Owners lift this cover off the robot's top to reach the dust bin, by hand and without tools. Measure from the robot's centre, y rearward, heights from the deck.

The deck is flat, with a rim of 171 mm inner radius round it. Five 6 × 2 mm magnets lie flush in it at (-120, 85), (120, 20), (0, 152), (-24, 68) and (24, 68). The bin stands 1.0 mm proud over x ±79.4, y -21.4 to 57.4. A fixed front panel ends at y = -69.2 out to x = ±99, then slopes to y = -58.2 at x = ±119 and beyond, its corners rounded to 25 mm. Its top is 3.9 mm up, and ours must be flush. A turret of 41.4 mm radius rises at (0, -69).

Dry indoor use, some leaning on it by hand. 200,000 a year.

The cover must lie flush at 3.9 mm, clear a bin that stands 1.0 mm proud, and come off by hand. I mould it in ABS as a 2.8 mm plate, which leaves 1.1 mm beneath it.

Low ribs fill that 1.1 mm and rest on the deck: a ring near the edge, one rib at each side at x = ±100 and one across at y = 80. All lie outside the bin. Pressed above the bin, the plate bends 0.1 mm and then rests on it.

Five pads over the deck's magnets hold matching 6 × 2 mm ones, glued into 6.15 mm pockets with the attracting pole down. The pockets leave 1.9 mm of plastic above. The magnets locate the lid and let go to a pull, so there is no catch to break.

The radius is 165 mm, which leaves a 6 mm gap at the rim. That is too narrow for fingertips: one 14 mm thick sinks in by less than 1 mm, so only a nail would get under a plain edge. A notch 20 mm wide therefore runs 10 mm into the edge at (85, 141), through plate and ring, and opens the gap to 16 mm, which lets a fingertip down to the deck. The edge there is still only 1.1 mm up, too low to hook, so a pull tab lies in the notch: woven polyester tape 15 mm wide, 0.6 mm thick with its adhesive, bonded to the underside over the 20 mm inward of the notch. Its free 15 mm lie flat on the deck and end 1 mm short of the rim; the plain gap would take only 6 + 3.9 = 9.9 mm. A fingertip pushes the tape up into a fold to pinch, and the pull loads the bond in shear. The seam edge keeps 0.4 mm from the front panel and follows its step with 25 mm corner radii. The turret cut-out clears by 1 mm and flares upward.

CAD program (build123d, mm):

```python
"""Lid, in its place on the robot: z counts from the floor, and the deck is at z = 77.6."""

import functools
from math import cos, radians, sin, tan
from build123d import *

DRAFT = 0.7
SLOPE = tan(radians(DRAFT))
LAND = 2.9
DECK_TOP = 77.6
MAGNET_T = 2
MAGNET_SEAT = 6.15
LID_R, LID_Z, LID_TOP = 165, 78.7, 81.5
TURRET = (0, -69)
SEAM_STEP = ((99, TURRET[1]), (119, -58))
LID_MAGNETS = ((-120, 85), (120, 20), (0, 152), (-24, 68), (24, 68))
NOTCH_AT, NOTCH_R, NOTCH_W = 59, 155, 20  # finger notch: its angle from +x, the radius of its inner edge, its width


def polar(r, angle, centre=(0, 0)):
    return centre[0] + r * cos(radians(angle)), centre[1] + r * sin(radians(angle))


ORIGIN = (0, 0)


def disc(r, at=ORIGIN):
    return Face(Wire.make_circle(r, Plane((at[0], at[1], 0))))


def poly(points, r=0):
    """A polygon, its corners rounded by r."""
    points = [tuple(p) for p in points]
    if sum(a[0] * b[1] - a[1] * b[0] for a, b in zip(points, points[1:] + points[:1])) < 0:
        points.reverse()
    face = Face(Wire.make_polygon(points))
    return face.fillet_2d(r, face.vertices()) if r else face


def rect(x0, x1, y0, y1, r=0):
    return poly(((x0, y0), (x1, y0), (x1, y1), (x0, y1)), r)


def band(r0, r1, start, end, centre=ORIGIN):
    """Part of a ring, between two angles."""
    outer, inner = ([polar(r, a, centre) for a in (start, (start + end) / 2, end)] for r in (r1, r0))
    return Face(Wire([Edge.make_line(inner[0], outer[0]), Edge.make_three_point_arc(*outer), Edge.make_line(outer[2], inner[2]), Edge.make_three_point_arc(*inner[::-1])]))


def prism(sketch, z0, z1, draft=None):
    """The sketch drawn from z0 to z1. It narrows on its way by the draft, unless it is 3 mm high or less."""
    draft = DRAFT * (abs(z1 - z0) > 3.01) if draft is None else draft
    solid = Solid.extrude(Pos(0, 0, z0) * sketch, (0, 0, z1 - z0))
    sides = [face for face in solid.faces() if abs(face.normal_at().Z) < 0.5]
    return solid.draft(sides, Plane((0, 0, z0), z_dir=(0, 0, z1 - z0)), draft) if draft else solid


def turned(profile, at=ORIGIN):
    """The profile (r, z) revolved about an upright axis."""
    return Pos(at[0], at[1]) * Solid.revolve(Face(Wire.make_polygon([(r, 0, z) for r, z in profile])), 360, Axis.Z)


def pad(sketches, z0, z1, draft=None, on=Plane.XY, mode=Mode.ADD):
    """Extrudes one sketch or several onto the piece that is being built."""
    add([on.location * prism(s, z0, z1, draft) for s in (sketches if isinstance(sketches, list) else [sketches])], mode=mode)


def spin(profile, *places, mode=Mode.ADD):
    """Revolves a profile onto the piece, at each place."""
    add([turned(profile, at) for at in places or [ORIGIN]], mode=mode)


def holes(places, d, mouth, floor, lead=0.3, on=Plane.XY):
    """Cored holes. One with a lead-in chamfer is also drafted, down to the land at its floor."""
    way, taper = (1 if floor > mouth else -1), abs(floor - mouth) - LAND
    wide = d / 2 + SLOPE * taper * (taper > 1)
    entry = [(wide + lead, mouth), (wide, mouth + way * lead), *[(d / 2, floor - way * LAND)] * (taper > 1)] if lead else [(d / 2, mouth)]
    if places:
        add([on.location * turned([(0, mouth), *entry, (d / 2, floor), (0, floor)], at) for at in places], mode=Mode.SUBTRACT)


piece = functools.cache


def top_cover(side):
    """The part of the top disc ahead of (-1) or behind (1) the seam."""
    seam = [(-170, SEAM_STEP[1][1]), *[(-x, y) for x, y in SEAM_STEP[::-1]], *SEAM_STEP, (170, SEAM_STEP[1][1])]
    half = poly([*[(x, y + 0.2 * side) for x, y in seam], (170, 200 * side), (-170, 200 * side)])
    spin([(0, LID_Z), (LID_R - 0.3, LID_Z), (LID_R, LID_Z + 0.4), (LID_R, LID_TOP - 0.6), (LID_R - 0.6, LID_TOP), (0, LID_TOP)])
    pad(half.fillet_2d(25, [v for v in half.vertices() if abs(v.X) < 150]), LID_Z, LID_TOP, mode=Mode.INTERSECT)
    spin([(0, LID_Z), (42.4, LID_Z), (42.4, LID_Z + 1), (45.2, LID_TOP), (0, LID_TOP)], TURRET, mode=Mode.SUBTRACT)


@piece
def make_lid():
    with BuildPart() as lid:
        top_cover(1)
        pad([band(159, 160.4, -19, 199), *[rect(x - 0.6, x + 0.6, -52, 120) for x in (-100, 100)], rect(-100, 100, 79.4, 80.6), *[disc(4.3, at) for at in LID_MAGNETS]], LID_Z, DECK_TOP)
        holes(LID_MAGNETS, MAGNET_SEAT, DECK_TOP, DECK_TOP + MAGNET_T, 0.2)
        # finger notch, through plate and ring; the pull tab, a tape bonded to the underside, lies in it
        pad(Rot(0, 0, NOTCH_AT) * rect(NOTCH_R, 180, -NOTCH_W / 2, NOTCH_W / 2, 3), LID_TOP, DECK_TOP, mode=Mode.SUBTRACT)
    return lid.part


result = make_lid()
```
